Needed: the link between a robot's tool post and its suction gripper, 200 a year.

Datum: the post's lower face, z = 0; the gripper lies below, its length along x.

- Post: foot 88 mm in diameter with a 39.95 × 4 mm spigot; four M6 threads, 9 mm deep, on a 63 mm circle at 0°, 90° and so on; 25 mm bore.
- Gripper: 130 mm wide and 280 long, with two top slots at y = ±38. M8 slot nuts lie 3 to 10 mm below its top; the slots are 11 mm deep.
- An air fitting (12 mm diameter at x = 6) and a cable plug (9 mm at x = -7) rise from the gripper, the plug by 34.5 mm.
- The gripper is changed from above with a straight key, while the post stays on the arm.
- Loads: 330 N pull, 27 N m bending, 113 N m twist.

The order of fitting settles the screws. The plate first goes onto the post with four M6 screws from below, their heads sunk 7 mm so that the gripper lies flat. The gripper is then held up and fixed from above by four M8 screws at x = ±45, y = ±38. There the counterbores clear the post's 88 mm foot by about 8 mm, so a straight key reaches them.

At 18 mm thick, with 8.3 mm counterbores, an M8 × 20 screw fills the slot nut and ends 0.7 mm above the slot's floor.

A 40 mm recess, 5 mm deep, centres the post. The 25 mm hole matches the post's bore and clears fitting and plug by at least 0.5 mm.

The plate is 120 mm square, inside the gripper's width. It is milled from 6061-T6, since it is worked from both faces.

The model, in CadQuery:

```python
"""Gripper adapter."""

import cadquery as cq

CLEARANCE = {2.5: 2.7, 3: 3.4, 4: 4.5, 5: 5.5, 6: 6.6, 8: 9, 10: 11, 12: 13.5}
COUNTERBORE = {3: 6.5, 4: 8, 5: 9.5, 6: 11, 8: 14, 10: 18, 12: 20}
LEAD = 0.5  # lead-in chamfer
SPIGOT = 4
ISO_CIRCLE = 63
ISO_PILOT = 40
POST_BORE = 25
ADAPTER_W, ADAPTER_T, ADAPTER_R, ADAPTER_PITCH = 120, 18, 3, 90
SLOT_X = 38

plate = (
    cq.Workplane("XY")
    .rect(ADAPTER_W, ADAPTER_W)
    .extrude(-ADAPTER_T)
    .edges("|Z")
    .fillet(ADAPTER_R)
)

# pilot recess and hose way
plate = (
    plate.faces(">Z")
    .workplane(origin=(0, 0, 0))
    .cboreHole(POST_BORE, ISO_PILOT, SPIGOT + 1)
    .faces(">Z")
    .edges(cq.selectors.RadiusNthSelector(-1))
    .chamfer(LEAD)
)

# slot screws, from above
plate = (
    plate.faces(">Z")
    .workplane(origin=(0, 0, 0))
    .rarray(ADAPTER_PITCH, 2 * SLOT_X, 2, 2)
    .cboreHole(CLEARANCE[8], COUNTERBORE[8], 8.3)
)

# post screws, from below
plate = (
    plate.faces("<Z")
    .workplane(origin=(0, 0, 0))
    .polarArray(ISO_CIRCLE / 2, 0, 360, 4)
    .cboreHole(CLEARANCE[6], COUNTERBORE[6], 7)
)

result = plate
```
